This shaft carries a turntable in an analyzer, one of which turns in a cold, damp bowl. Heights are from the top face of the drive plate, on the shaft's axis.

- Two 6002 bearings, bore 15: the upper one's top face at 81, the lower one's underside at −1.5. The upper inner ring needs a stop above it.
- A toothed pulley, bore 15, fills −28 to −1.5 and pushes the lower inner ring upward. Its M4 set screw sits at −16.5.
- The table's hub, bore 12, reaches from 86 to 113 and rests on the shaft at 86. Its M4 set screw sits at 94, on the same side as the pulley's.
- The bearing housing's mouth, 24 across, surrounds the shaft from 81 to 84.
- Peak torque 4.2 N m; belt pull 73 N at −24; weight 40 N.
- Hub and pulley must come off again after years of use.
- Yearly need: 1,000.

Condensate reaches the upper end, so the shaft is stainless; grade 303 because it is all turning work.

One 15 mm diameter runs from −28 to 81 and serves pulley and both bearings, turned against a centre so that the seats agree. A 20 mm collar from 81 to 86 stops the upper inner ring, carries the hub on its other face, and clears the housing's mouth by 2 mm. Above it the hub seat is 11.98 across and ends at 111, inside the hub.

Each set screw gets a milled flat 9 mm long and about 1 mm deep. The burr that the screw raises then stays below the round, and hub and pulley still slide off.

The weakest section is at the upper flat. Counting only the 10 mm circle inside it, 4.2 N m gives 16 × 4.2 / (π × 0.01³) = 21 MPa, which is low for this steel.

The model, in build123d:

```python
"""Spindle."""

from build123d import *

HOUSING_H = 84
HOUSING_LIP = 3
HUB_Z = 86
HUB_FACE = 109
HUB_SET_Z = 94
TABLE_RIM = (-28, -20)
TABLE_SET_Z = -16.5


def block(xs, ys, zs, mode=Mode.ADD):
    with Locations((sum(xs) / 2, sum(ys) / 2, sum(zs) / 2)):
        Box(*(abs(b - a) for a, b in (xs, ys, zs)), mode=mode)


def spin_round(profile, mode=Mode.ADD):
    """Revolves (radius, z) points about Z."""
    with BuildSketch(Plane.XZ) as half:
        Polygon(*profile, align=None)
    revolve(half.sketch, Axis.Z, mode=mode)


TABLE_SHOULDER = HOUSING_H - HOUSING_LIP
SPINDLE = [(0, TABLE_RIM[0]), (7, TABLE_RIM[0]), (7.5, TABLE_RIM[0] + 0.5), (7.5, TABLE_SHOULDER), (10, TABLE_SHOULDER), (10, HUB_Z)]
SPINDLE += [(5.99, HUB_Z), (5.99, HUB_FACE + 1.5), (5.5, HUB_FACE + 2), (0, HUB_FACE + 2)]
SPINDLE_FLATS = [(6.5, TABLE_SET_Z - 4.5, TABLE_SET_Z + 4.5), (5, HUB_SET_Z - 4.5, HUB_SET_Z + 4.5)]

with BuildPart() as spindle:
    spin_round(SPINDLE)
    for x, z0, z1 in SPINDLE_FLATS:
        block((x, 9), (-9, 9), (z0, z1), Mode.SUBTRACT)

result = spindle.part
```
